This small piece joins a toy aircraft's propeller to its steel shaft. The propeller comes off for replacement; this piece stays. Heights are from its own lower end.

- Shaft: 1.4 mm +0.045/0 over a knurl, reaching up to 3.7 mm.
- Below it, a bronze bush of 3 mm outside diameter. A shim sets a gap of 0.1 mm while the piece is pressed on. At rest the rotor's weight lands on this bush.
- Propeller: its hub's underside must sit at 6.1 mm. The hub has a pocket 2.6 mm deep, 3.8 mm round with two flats 3.0 mm apart.
- Propeller screw: 1.4 mm, forms its own thread, and reaches down to 5.7 mm.
- Torque up to 5 mN m, upward pull 0.32 N, 14,000 rpm.
- The screw is driven again at each blade change.
- Needed: 400,000 a year.

Three jobs stack up along one axis: grip the shaft, drive the hub and hold a screw. Acetal suits all three. It slides on the bush, keeps its press fit and takes a formed thread. It is injection moulded and parted at the shoulder, where it is widest.

- The lower bore is 1.35 mm, ±0.035. Even the smallest shaft in the largest bore grips by 0.015 mm. A lead-in starts the shaft straight.
- The body is 4.6 mm across at the bottom and 4.8 mm at the shoulder, following the draft. The wall round the press fit is about 1.6 mm.
- The key above the shoulder is 3.7 mm round with flats 2.9 mm apart. It enters the hub with 0.05 mm a side, and the flats take the torque instead of the screw.
- The 1.1 mm screw hole is 3.7 mm deep, so the screw has 3 mm of thread and ends 0.7 mm short of the bottom. A solid web of 0.9 mm parts it from the shaft's bore.

The model, in OpenSCAD:

```openscad
// Propeller seat.
// Pressed down the shaft's knurl against a shim, which sets the end play; its flats drive the propeller.

$fn = 96;

DRAFT = 1.0;
PLAY = 0.2;  // round moulded pieces that move or drop in
PRESS = 0.05;  // on the diameter of a press fit
LEAD = 0.3;  // lead-in of bores and spigots
TUBE_TOP = 20.0;
SHAFT_TIP_D = 1.4;
SHAFT_TOP = 23.8;
END_PLAY = 0.1;
SEAT_D = 4.8;
SEAT_Z = TUBE_TOP + END_PLAY;
SEAT_SHOULDER = 26.2;
SEAT_TOP = 28.8;
KEY_D = 3.8;
KEY_FLATS = 3.0;
SMALL = [1.4, 1.1, 1.6, 3.2];
SHORT_SCREW = 4.0;
eps = 0.01;

// A round post, d across at its tip at z = 0, that widens upward to its root.
module post(d, root, draft = DRAFT) {
    cylinder(h = root, d1 = d, d2 = d + 2 * root * tan(draft));
}

// The bore from z = 0 up, with a chamfer at its mouth.
module bore_with_lead_in(d, depth) {
    translate([0, 0, -eps]) {
        cylinder(h = depth + eps, d = d);
        cylinder(h = 2 * LEAD + eps, r1 = d / 2 + LEAD + eps, r2 = d / 2 - LEAD);
    }
}

// A round key with two flats, chamfered around its top.
module two_flats(d, flats, h) {
    intersection() {
        rotate_extrude()
            polygon([[0, 0], [d / 2, 0], [d / 2, h - LEAD], [d / 2 - LEAD, h], [0, h]]);
        rotate([90, 0, 90])
            linear_extrude(d + 2, center = true)
                polygon([
                    [-flats / 2, -1], [flats / 2, -1],
                    [flats / 2, h - LEAD], [flats / 2 - LEAD, h],
                    [flats / 2 - LEAD, h + 1], [-flats / 2 + LEAD, h + 1],
                    [-flats / 2 + LEAD, h], [-flats / 2, h - LEAD]
                ]);
    }
}

module propeller_seat() {
    shoulder = SEAT_SHOULDER - SEAT_Z;
    top = SEAT_TOP - SEAT_Z;
    bore = SHAFT_TIP_D - PRESS;
    screw_depth = SHORT_SCREW - 0.3;

    difference() {
        union() {
            post(SEAT_D - 0.2, shoulder);
            translate([0, 0, shoulder - eps])
                two_flats(KEY_D - 0.1, KEY_FLATS - 0.1, top - shoulder + eps);
        }
        bore_with_lead_in(bore, SHAFT_TOP - SEAT_Z + 2 * PLAY);
        translate([0, 0, top - screw_depth])
            cylinder(h = screw_depth + eps, d = SMALL[1]);
    }
}

propeller_seat();
```
